- Brings two thin sensor wires out of a vacuum vessel through its floor, and carries a small terminal box.
- Heights are from the floor's top face. The floor is stainless steel 304, 10 mm thick, with a 14.4 mm hole.
- Above: a cold shield at +14.2 mm. Nothing warm may come within 4 mm of it, and the wires need room to bend in.
- Melt water runs over the floor and must not enter the port.
- Below: a bought feedthrough, M10 x 1, with 8 mm of thread, a 16.5 mm collar and a 10 x 2 mm O-ring. It seats at -56 mm.
- At the same level lies the box's 1.2 mm sheet top. It has a 17.5 mm hole for the collar and two 4.5 mm holes, 12.5 mm either side of the axis. The box weighs about 0.2 kg.
- Yearly number: 300.

Tube and mounting flange are turned as one piece from 304 bar. That wastes some bar, but the weld to the floor is then the only one that has to be tight.

The tube is 14 mm outside and stands 8 mm above the floor, so melt water flows round it. That leaves 6.2 mm under the cold shield for the wires. The through bore is 9 mm, the core size of the feedthrough's thread, so one drill serves both. The wall is 2.5 mm.

At the lower end the M10 x 1 thread is 10 mm deep for a feedthrough of 8 mm. A counterbore of 15.4 mm, 1.5 mm deep, squeezes the 2 mm O-ring by a quarter. The feedthrough's collar covers it.

The flange is 34 mm across and 6 mm thick. It has two M4 threads at 12.5 mm from the axis for the box. They lie outside the O-ring, so they can go right through without touching the vacuum.

The part in CadQuery (millimetres):

```python
"""Sensor port, drawn upside down: z = 0 is the flange's lower face, 56 mm below the floor's top face, and the tube runs to -z.

FLOOR_TOP and the names in _Z are heights above the ground under the pump.
"""

import cadquery as cq

FINE = 1  # pitch of the fine threads
CORD = 2  # O-rings round spigots
FLOOR_Z, FLOOR_T = 412, 10
FLOOR_TOP = FLOOR_Z + FLOOR_T
STANDPIPE_Z = FLOOR_TOP + 8  # the tube opens above the melt water, roofed by the shield
BOX_Z = 303
BOX_H = 63
PORT_D = 14
PORT_FLANGE = 34
PORT_FLANGE_T = 6
PORT_SCREW_Y = 12.5
PORT_Z, FEEDTHROUGH = BOX_Z + BOX_H, 10


def gland(body, d, cord=CORD):
    """Counterbore in the top face for an O-ring round a spigot: a quarter of squeeze."""
    return body.faces(">Z").workplane(origin=(0, 0, 0)).hole(d + 2.7 * cord, 0.75 * cord)


port = (
    cq.Workplane("XY")
    .circle(PORT_FLANGE / 2)
    .extrude(-PORT_FLANGE_T)
    .union(cq.Workplane("XY").circle(PORT_D / 2).extrude(PORT_Z - STANDPIPE_Z))
    .faces(">Z")
    .workplane(origin=(0, 0, 0))
    .cboreHole(FEEDTHROUGH - FINE, FEEDTHROUGH, 10)
    .faces(">Z")
    .workplane(origin=(0, 0, 0))
    .pushPoints([(0, PORT_SCREW_Y), (0, -PORT_SCREW_Y)])
    .hole(4)
)
port = gland(port, FEEDTHROUGH)

result = port
```
